Frame member wanted for the lower edge of a headboard, between the two pockets that receive its legs.

With the panel's middle as datum, the pockets begin at x = ±620, and a 1 mm cover is turned into them. The frame is 44 mm deep. A 12 mm face board lies in front; its lower edge is 293 mm below the panel's centre. Screws of 4 x 35 mm come through it at x = ±190 and ±570, 277 mm below centre. Four upright ribs stand on the member, with their lower ends 261 mm below centre. The cover is turned in behind and stapled along a line 286 mm below centre, with staple legs 10 mm long.

Loads are light: the cover's tension and people leaning on the panel. Dry room; 3,000 needed yearly.

This member stiffens the face board's free lower edge and gives the cover's staples something to hold in. Planed pine does both, sawn to length and drilled in a jig.

The length is 1,238 mm: the space between the pockets less the cover's thickness at each end. The 32 x 44 mm section fills the space from the board's edge up to the ribs, and the frame's full depth. The staple line then falls 7 mm inside the lower edge, on solid wood.

The face screws reach 35 - 12 = 23 mm in, along the member's centre line and 16 mm from either edge. Their four pilots are 2.8 mm wide and 28 mm deep. The long edges are rounded to 3 mm, so the cover isn't pulled over a sharp corner there. The cover also turns over the back edges of the sawn ends into the pockets. Left square, those two edges would be sharp corners under the stretched cover, so they are sanded to a 1 mm radius before the member is fitted. The other edges of the ends don't need it, but are sanded in the same pass, so the radius runs all round each end.

The part in OpenSCAD (millimetres):

```openscad
/*
Headboard sill: x along it, y up, its back on z = 0 and the face board on z = 44.

The origin is the member's own middle, 277 mm below the panel's.
*/

$fn = 96;

POST_X = 670;  // centre line of the headboard's legs
SKIN = 1;
ARRIS = 3;
END_R = 1;  // round the sawn ends, where the cover turns into the pockets
FRAME_D = 44;
BATTEN_W = 32;
LEG_W = 100;
POCKET_X = POST_X - LEG_W / 2;
HEAD_SILL_L = 2 * (POCKET_X - SKIN);
BATTEN_PATTERN = [4, 380];  // count and pitch of a member's screws
PILOT = 2.8;
DEEP_PILOT_DEPTH = 28;

eps = 0.01;

// Round bar along x, centred, with its end rims rounded.
module rod(length, radius, end_r) {
    rotate([0, 90, 0])
        rotate_extrude()
            hull() {
                translate([0, -length / 2])
                    square([radius - end_r, length]);
                for (side = [-1, 1])
                    translate([radius - end_r, side * (length / 2 - end_r)])
                        circle(r = end_r);
            }
}

// Planed wood with eased edges, along x, lying on z = 0.
module timber(length, width, depth, radius = ARRIS, end_r = END_R) {
    hull()
        for (y = [-1, 1] * (width / 2 - radius), z = [radius, depth - radius])
            translate([0, y, z])
                rod(length, radius, end_r);
}

module batten(length, width) {
    count = BATTEN_PATTERN[0];
    pitch = BATTEN_PATTERN[1];

    difference() {
        timber(length, width, FRAME_D);
        for (i = [0 : count - 1])
            translate([(i - (count - 1) / 2) * pitch, 0, FRAME_D - DEEP_PILOT_DEPTH])
                cylinder(d = PILOT, h = DEEP_PILOT_DEPTH + eps);
    }
}

batten(HEAD_SILL_L, BATTEN_W);
```
